- Cushion between a drone's metal roof plate and its strapped-on battery; it also stops the battery from sliding.
- Datum: middle of the aircraft; x right, y forward.
- Battery: 4.8 kg, with a flat, stiff underside 92 mm wide, from y = 76 to y = -130.
- Roof windows: 52 mm wide on the centre line, from y = 68 to 16, 8 to -52, and -60 to -122. They should stay open.
- Screw heads on the roof: 7.6 mm across and 2.2 high, at (±40.2, ±52.3) and (±42, -120). The battery must not touch them.
- Load: 24 g in a hard landing, about 1.1 kN.
- Sun, damp and dust.
- 1,000 a year.

The screw heads set both main sizes. They leave 72.8 mm between them, so the pad is 72 mm wide and lies flat. They stand 2.2 mm high, so 3 mm of rubber holds the battery 0.8 mm above them.

EPDM grips well and stands sun and damp. A flat shape with no steps can be die-cut from sheet in one stroke.

The pad runs the full 206 mm of the battery's flat underside. Its three windows match those of the roof and save mass. That leaves side strips 10 mm wide and cross strips of 8 mm, about 5,800 mm² in all. A hard landing then presses it with 1,100 / 5,800 = 0.19 MPa, which rubber of this thickness takes with little loss of height. The outer corners have a radius of 5 mm and the windows 4 mm.

CAD program (FreeCAD, mm):

```python
"""Battery pad."""

import FreeCAD as App
import Part
from FreeCAD import Vector

PLATE_R, WINDOW_R = 5, 4
TOP_WINDOWS = [(0, 42, 52, 52), (0, -22, 52, 60), (0, -91, 52, 62), (0, -146, 48, 32)]
PAD_WINDOWS = TOP_WINDOWS[:3]
PAD_T = 3
PAD_W = 72
PAD_Y = (76, -130)


def rounded_plate(x, y, width, length, radius):
    """A plate centred on (x, y), with rounded corners."""
    plate = Part.makeBox(width, length, PAD_T, Vector(x - width / 2, y - length / 2, 0))
    corners = [e for e in plate.Edges if e.BoundBox.ZLength > PAD_T / 2]
    return plate.makeFillet(radius, corners)


def windows(rows):
    return [rounded_plate(x, y, width, length, WINDOW_R) for x, y, width, length in rows]


pad = rounded_plate(0, sum(PAD_Y) / 2, PAD_W, PAD_Y[0] - PAD_Y[1], PLATE_R)
pad = pad.cut(windows(PAD_WINDOWS))

result = pad
Part.show(result)
```
